A backing pump's hose joins our turbomolecular pump through a KF16 flange (30 mm outside, 17.2 mm centring recess, 15° clamping taper), and this part carries that flange on the side of the aluminium base. The datum is the base's flat face, with a 16 mm gas drilling square to it; round the drilling lies a recess 20.2 mm in diameter and 1.15 mm deep, holding an O-ring of 1.5 mm cord, and the face ends 21 mm above the drilling's axis and 28 mm below it. The joint must hold fore-vacuum against room air while the hose is clamped and unclamped over the years, the clamp needs free space behind the flange, and 1,500 ports are wanted annually.

Two joints meet here: a standard flange for the hose and a flat face for the base. The plate is 22 mm wide, just enough to cover the 20.2 mm seal recess, and 41 mm tall, which fits the height of the face. It closes metal to metal, so the cord is always squeezed from 1.5 to 1.15 mm, or 23%. A 15.8 mm spigot centres the port in the drilling.

Four M3 screws sit 16 mm apart across and 34 mm apart in height. That puts their heads 1 mm outside the 30 mm flange, where a straight key reaches them. The plate is 5 mm thick but notched to 2 mm at the corners, so the 3 mm heads end level with its face and stay out of the clamp's way.

The neck is 18 mm outside with a 14 mm bore, and the whole stands out only 15 mm. It is turned from 304, then the plate is milled. Stainless resists scoring by clamp and centring ring better than aluminium.

CAD program (build123d, mm):

```python
"""Foreline port."""

from math import radians, tan
from build123d import *

BREAK = 0.3
M3_CLEAR = 3.4
M3_HEAD_ROOM = 6
EXHAUST_D = 16
PORT_L = 15
PORT_TUBE_D = 18
PORT_BORE = 14
PORT_SPIGOT = 3
KF_D, KF_RIM, KF_TAPER, KF_RECESS_D, KF_RECESS = 30, 3, 15, 17.2, 2.5
PORT_PLATE_W, PORT_PLATE_T, PORT_EAR_T = 22, 5, 2
PORT_PLATE_H, PORT_CORNER, PORT_SCREWS = 41, 2, (16, 34)
KF_BACK = PORT_L - KF_RIM - (KF_D - PORT_TUBE_D) / 2 * tan(radians(KF_TAPER))
PORT_BLANK_D = 47
PORT = (
    [(EXHAUST_D - 0.2, -PORT_SPIGOT, BREAK), (EXHAUST_D - 0.2, 0), (PORT_BLANK_D, 0), (PORT_BLANK_D, PORT_PLATE_T), (PORT_TUBE_D, PORT_PLATE_T),
     (PORT_TUBE_D, KF_BACK), (KF_D, PORT_L - KF_RIM), (KF_D, PORT_L, BREAK)],
    [(PORT_BORE, -PORT_SPIGOT), (PORT_BORE, PORT_L - KF_RECESS), (KF_RECESS_D, PORT_L - KF_RECESS), (KF_RECESS_D, PORT_L)])


def half_section(outside, inside):
    corners = outside + inside[::-1]
    with BuildSketch(Plane.XZ) as half:
        Polygon(*[(d / 2, z) for d, z, *_ in corners], align=None)
        for d, z, size in (corner for corner in corners if len(corner) == 3):
            chamfer(half.vertices().sort_by_distance((d / 2, z))[0], size)
    return half.sketch


with BuildPart() as port:
    revolve(half_section(*PORT))
    with BuildSketch():
        Circle(PORT_BLANK_D)
        RectangleRounded(PORT_PLATE_W, PORT_PLATE_H, PORT_CORNER, mode=Mode.SUBTRACT)
    extrude(amount=PORT_PLATE_T, mode=Mode.SUBTRACT)
    with BuildSketch(Plane.XY.offset(PORT_EAR_T)):  # the screw heads lie in notched corners
        with GridLocations(PORT_SCREWS[0] + M3_HEAD_ROOM, PORT_SCREWS[1] + M3_HEAD_ROOM, 2, 2):
            RectangleRounded(2 * M3_HEAD_ROOM, 2 * M3_HEAD_ROOM, M3_HEAD_ROOM / 2)
    extrude(amount=PORT_PLATE_T - PORT_EAR_T, mode=Mode.SUBTRACT)
    with GridLocations(*PORT_SCREWS, 2, 2):
        Hole(M3_CLEAR / 2)

result = port.part
```
